Design the cover that closes the battery bay under a toy car and carries the 80 g pack. Take the datum at the centre line, on the bay's rear edge, at the chassis underside, which is 6 mm above the floor; keep 3 mm of that clear. The bay runs 52.2 forward and 29.6 to each side, and a plug room beside it reaches 44 to the right over the first 34.6. Behind the bay are two windows, 12.6 to 27.4 from the centre and 4.4 high, which end at a floor edge 5 behind the datum; that floor is 1.7 thick. A brass M3 insert sits 58.2 forward with its mouth 7 up, in a pocket 10 wide. Opening must take a tool, and the fastener must stay with the cover. We need 100,000 a year.

The door must hold at both ends with one fastener, so it hooks in behind and screws down in front. It is injection-moulded in ABS, 1.8 mm thick, and overlaps the bay by 1.4. That leaves 4.2 mm to the floor.

Two hooks, 14 wide and 2.2 thick, pass through the windows and reach 2.2 over the chassis floor with 0.1 of play. Their lips overhang the door's own edge, so the mould needs no slide.

At the front a 9.2 mm boss rises to the insert. The screw head sinks into a 6.2 mm recess, clear of the ground. Above its seat the boss is hollowed 6.3 mm wide, so that an E-clip on the screw has room to move but cannot come out through the 3.2 mm hole. Three grooves 0.4 deep are moulded in the outer face.

CAD program (CadQuery, mm):

```python
"""Battery door. It closes the bay, the plug's room and its own hooks' windows.
Drawn where it lies in the car: x to the left, y to the tail, z up. The origin is on the floor, 81.4 behind the brief's datum and 6 below it."""

import math
import cadquery as cq

WALL = 1.7
DRAFT = 1
FLOOR = 6
DECK_END = -77
BAY_X = 29.6
BAY_FRONT = -133.6
PLUG_ROOM = (-44, -116)
DOOR_T, HOOK_X, HOOK_W, HOOK_T, HOOK_LIP = 1.8, 20, 14, 2.2, 2.4  # the battery door and its two hooks
BAY_SCREW_Y, BAY_SCREW_SEAT, INSERT_Z, DOOR_BOSS = -139.6, 7, 13, 9.2  # its captive M3 screw, sunk in a boss, runs into a brass insert


def post(at, d, start, end, draft):
    """A round boss, peg or hole, d across at its start."""
    length = end - start
    return cq.Solid.makeCone(d / 2, d / 2 - length * math.tan(math.radians(draft)), length, cq.Vector(*at, start))


def fin(side_view, x0, x1, root, tip):
    """An upright plate with a side profile; its faces lean in from the height of its root to that of its tip."""
    lean = (tip - root) * math.tan(math.radians(0.6))
    beyond = (tip - root) * 0.1
    wedge = (
        cq.Workplane("XZ")
        .polyline([(x0 - lean / 10, root - beyond), (x1 + lean / 10, root - beyond), (x1 - lean * 1.1, tip + beyond), (x0 + lean * 1.1, tip + beyond)])
        .close()
        .extrude(400, both=True)
    )
    return cq.Workplane("YZ").workplane(offset=x0 - 1).polyline(side_view).close().extrude(x1 - x0 + 2).intersect(wedge)


def clip_outline(z, grow):
    """The clip's room at height z, with every side moved outward."""
    side, front, flat = 3.15 + grow, -6 - grow, 0.15
    return (
        cq.Workplane("XY", origin=(0, BAY_SCREW_Y, z))
        .moveTo(-side, front)
        .lineTo(side, front)
        .lineTo(side, flat)
        .tangentArcPoint((flat, side), relative=False)
        .lineTo(-flat, side)
        .tangentArcPoint((-side, flat), relative=False)
        .close()
        .val()
    )


(px, py), low, top, edge, at = PLUG_ROOM, FLOOR - DOOR_T, FLOOR + WALL + 0.1, DECK_END + 0.4, (0, BAY_SCREW_Y)
plan = [(BAY_X + 1.4, edge), (px - 1.4, edge), (px - 1.4, py - 1.4), (-BAY_X - 1.4, py - 1.4), (-BAY_X - 1.4, BAY_FRONT - 1.4), (-14, BAY_FRONT - 1.4), (-8, -144.8), (8, -144.8), (14, BAY_FRONT - 1.4), (BAY_X + 1.4, BAY_FRONT - 1.4)]
hook = [(edge - HOOK_T - 0.1, FLOOR - 0.5), (edge - HOOK_T, top + HOOK_T), (edge + HOOK_LIP - 0.1, top + HOOK_T), (edge + HOOK_LIP, top + 0.5), (edge + HOOK_LIP - 0.5, top), (edge + 0.05, top), (edge, FLOOR - 0.5)]

door = cq.Workplane("XY", origin=(0, 0, low)).polyline(plan).close().extrude(DOOR_T).edges("|Z").fillet(2)

left_hook = fin(hook, HOOK_X - HOOK_W / 2, HOOK_X + HOOK_W / 2, FLOOR, top + HOOK_T)
door = door.union(left_hook).union(left_hook.mirror("YZ"))
door = door.union(cq.Workplane(obj=post(at, DOOR_BOSS, FLOOR - 0.5, INSERT_Z, DRAFT)))

screw_hole = cq.Workplane("XY", origin=(*at, low)).circle(3.2 / 2).extrude(INSERT_Z - low)
door = door.cut(cq.Workplane(obj=post(at, 6.2, low - 1, BAY_SCREW_SEAT, DRAFT))).cut(screw_hole)

# an E-clip keeps the screw in the door
clip_start, clip_end = BAY_SCREW_SEAT + WALL, INSERT_Z + 1
clip_grow = (clip_end - clip_start) * math.tan(math.radians(DRAFT))
clip_room = cq.Solid.makeLoft([clip_outline(clip_start, 0), clip_outline(clip_end, clip_grow)], True)
door = door.cut(cq.Workplane(obj=clip_room))

grooves = (
    cq.Workplane("XY", origin=(0, 0, low - 1))
    .pushPoints([(0, y) for y in (-128, -125, -122)])
    .box(16, 1, 1.4, centered=(True, False, False))
)
result = door.cut(grooves)
```
